Upright between a delivery robot's deck and the shelf 385 mm above it, this carrier holds a 1.2 kg computer and two circuit boards, all served from the rear. With the deck's top, the centreline and the carrier's rear face as datum (y to the rear), deck and shelf take M4 and M3 screws at x 0 and ±120, y −15; the boards have M3 holes 120 × 90 mm apart about (±75, z 101) and need 8 mm behind them, and the computer has M4 holes 162 × 90 mm apart about (−40, z 291). Cables come forward through a 30 mm grommet at (105, z 191), a driver must reach two screws in front at (±55, z 43), and a hand the door drive there, through an opening that also passes a camera's 3 mm lead at (−48, z 173); posts leave 330 mm of width, the air is dry, and 1,000 a year are needed.

The load is light and everything lies in one plane, so a sheet channel is enough: 1.9 mm S235, zinc-plated, 300 mm wide, with 24 mm flanges bent forward at foot and head. They stiffen the sheet and give it feet. The foot has 4.5 mm holes for M4 screws into the deck; the head has M3 clinch nuts, so its screws come from above through the shelf.

Boards stand on clinched 10 mm standoffs, which rise 8.1 mm from the rear face and keep solder points off the steel. The computer's M4 clinch nuts sit on the front, so one person can fit it from behind.

Between the boards and the computer lies a free band. It takes the 30 mm grommet hole and a rounded opening of 120 × 64 mm for the hand and the camera's lead. A bare cut edge can chafe the lead or scratch the hand, so this one is deburred before plating and lined with push-on edging for 1.9 mm sheet, at most 3 mm thick at the edge, which leaves 114 × 58 mm. The edging reaches at most 7 mm onto the sheet, for the computer's case begins 8 mm above the opening. Two 13 mm holes below the boards let a driver through to the screws in front.

The part in build123d (millimetres):

```python
"""Electronics tray. Its rear face is y = 0, and it stands on z = 0."""

from build123d import *

WALL = 3
BAY_Z = 670


def four(x, y):
    return [(a * x, b * y) for b in (-1, 1) for a in (-1, 1)]


def pair(x, *rest):
    return [(-x, *rest), (x, *rest)]


def about(centres, points):
    return [(c[0] + u, c[1] + v) for c in centres for u, v in points]


def level(points, z):
    return [(x, y, z) for x, y in points]


def upright(points, y):
    return [(x, y, z) for x, z in points]


UP = (0, 0, 1)
DOWN = (0, 0, -1)
RIGHT = (1, 0, 0)
FORE = (0, -1, 0)
AFT = (0, 1, 0)
PLATE = 3.04
SHEET = 1.9
HEAVY = 4.76
BEND_R = {PLATE: 4, SHEET: 2, HEAVY: 5}
CLEAR = {3: 3.4, 4: 4.5, 5: 5.5, 6: 6.6}
STANDOFF_HOLE = 4.2
CLINCH_HOLE = {3: 4.2, 4: 5.4, 5: 6.4}
TRAY_GROMMET_HOLE = 30
DECK_Z = 276
SHELF_Z = BAY_Z - WALL - PLATE
DECK_TOP = DECK_Z + PLATE
FLANGE_Y = -196
PANEL_SCREW_Z, DRIVER_HOLE = (322, 646, 961), 13
PANEL_SCREWS = [p for z in PANEL_SCREW_Z for p in pair(55, FLANGE_Y, z)]
TRAY_Y, TRAY_W, TRAY_FLANGE, TRAY_GROMMET = 12, 300, 24, (105, 470)  # TRAY_Y: its rear face; places up here count from the robot's middle and the floor
TRAY_SCREWS, HAND_HOLE = [(x, TRAY_Y - 15) for x in (-120, 0, 120)], (120, 64)
BOARD_HOLES = four(60, 45)
BOARDS = pair(75, 380)
COMPUTER_AT = (-40, 570)
COMPUTER_HOLES = four(81, 45)
STANDING = (Align.CENTER, Align.CENTER, Align.MIN)


def facing(point, way, across=None):
    """The place at point whose z runs along way."""
    return Plane(point, x_dir=across or (AFT if abs(way[0]) > 0.9 else RIGHT), z_dir=way).location


def studs(points, way, d, length, mode=Mode.ADD):
    with Locations(*[facing(p, way) for p in points]):
        Cylinder(d / 2, length, align=STANDING, mode=mode)


def holes(points, way, d, depth):
    studs(points, way, d, depth, Mode.SUBTRACT)


def figure(points, plane=Plane.XY):
    """A face through corners (u, v) or (u, v, radius) on a plane."""
    with BuildSketch() as sketch:
        corners = [p[:2] for p in points]
        turning = sum(a[0] * b[1] - a[1] * b[0] for a, b in zip(corners, corners[1:] + corners[:1]))
        Polygon(*(corners if turning > 0 else corners[::-1]), align=None)
        for u, v, radius in (p for p in points if len(p) == 3):
            fillet(sketch.vertices().sort_by_distance((u, v, 0))[0], radius)
    return plane * sketch.sketch.face()


def rounded(w, h, r, place):
    with BuildSketch() as sketch:
        RectangleRounded(w, h, r)
    return place * sketch.sketch.face()


def strip(path, t, plane, width, radius=None):
    """Bent sheet: path is one of its faces in plane, the metal lies to the left of it, and width is centred on the plane."""
    r = radius or BEND_R[t]
    ways = [(Vector(b) - Vector(a)).normalized() for a, b in zip(path, path[1:])]
    near, far = [], []
    for p, a, b in zip(path, ways[:1] + ways, ways + ways[-1:]):
        q = Vector(p) + Vector(-a.Y - b.Y, a.X + b.X) * (t / (1 + a.dot(b)))
        turn = a.cross(b).Z
        near.append((*p, r + t * (turn > 0)) if abs(turn) > 1e-6 else p)
        far.append((q.X, q.Y, r + t * (turn < 0)) if abs(turn) > 1e-6 else (q.X, q.Y))
    extrude(figure(near + far[::-1], plane.offset(-width / 2)), amount=width, dir=plane.z_dir)


def pierce(points, d, t):
    """Holes through a level sheet whose underside is z = 0."""
    holes([(p[0], p[1], 0) for p in points], UP, d, t)


height = SHELF_Z - DECK_TOP
on_tray = lambda points: upright(about([(0, -DECK_TOP)], points), 0)
with BuildPart() as tray:
    strip([(-TRAY_FLANGE, 0), (0, 0), (0, height), (-TRAY_FLANGE, height)], SHEET, Plane.YZ, TRAY_W)
    pierce(about([(0, -TRAY_Y)], TRAY_SCREWS), CLEAR[4], SHEET)
    holes(level(about([(0, -TRAY_Y)], TRAY_SCREWS), height), DOWN, CLINCH_HOLE[3], SHEET)
    holes(on_tray(about(BOARDS, BOARD_HOLES)), FORE, STANDOFF_HOLE, SHEET)
    holes(on_tray(about([COMPUTER_AT], COMPUTER_HOLES)), FORE, CLINCH_HOLE[4], SHEET)
    holes(on_tray([TRAY_GROMMET]), FORE, TRAY_GROMMET_HOLE, SHEET)
    holes(on_tray([(x, z) for x, _, z in PANEL_SCREWS[:2]]), FORE, DRIVER_HOLE, SHEET)  # a driver reaches the front panel's lower screws
    extrude(rounded(*HAND_HOLE, 20, Plane.XZ.location * Pos(-10, TRAY_GROMMET[1] - DECK_TOP)), amount=SHEET, mode=Mode.SUBTRACT)  # deburred, and lined with push-on edging

result = tray.part
```
